Rubber creeps under a tight bolt, so each bolt of a flexible steering coupling needs a hard path through the rubber.

- The rubber is 12 mm thick at the bolt and is bonded round this piece. Cord loops wrap it too; there is room for 14 mm outside.
- An M8 bolt with an 8.25 mm shank and a 0.4 mm radius under its head passes through.
- Bolt preload is about 23 kN. One end bears on a steel flange, the other under a 16 mm head or washer.
- In use each bolt also carries 2 kN sideways.
- Four per coupling, 80,000 a year, exposed to road spray.

To take the whole preload the bush must be longer than the rubber. At 13 mm it stands 0.5 mm proud at each end.

With 13 mm outside and an 8.5 mm bore, the wall's 76 mm² sees 23,000 / 76 = 300 MPa. Cold-headed 23MnB4 keeps the strength that forming gives it, and heading and piercing suit 80,000 a year. Zinc plating protects it.

A 0.3 mm chamfer in the bore makes room for the radius under the bolt's head, and the outer corners are rounded by 0.3 mm. That leaves 56 mm² of flat end, or about 410 MPa. The softer flange may bed in, so the preload left afterwards must be tested.

The part in OpenSCAD (millimetres):

```openscad
// Bush.

$fn = 96;

M8_CLEAR = 8.5;
BUSH_D = 13;
BUSH_L = 13;
HOLE_CHAMFER = 0.3;
EDGE_FILLET = 0.3;

// Quarter arc about the centre c, from angle a counter-clockwise
function quarter_arc(c, r, a) =
    [for (i = [0:10:90]) c + r * [cos(a + i), sin(a + i)]];

// Half section of the wall, x is the radius
module bush_profile() {
    hole_r = M8_CLEAR / 2;
    end_z = BUSH_L / 2;
    arc_x = BUSH_D / 2 - EDGE_FILLET;
    arc_z = end_z - EDGE_FILLET;

    polygon(concat(
        [[hole_r + HOLE_CHAMFER, -end_z]],
        quarter_arc([arc_x, -arc_z], EDGE_FILLET, -90),
        quarter_arc([arc_x, arc_z], EDGE_FILLET, 0),
        [
            [hole_r + HOLE_CHAMFER, end_z],
            [hole_r, end_z - HOLE_CHAMFER],
            [hole_r, -end_z + HOLE_CHAMFER]
        ]
    ));
}

rotate_extrude() bush_profile();
```
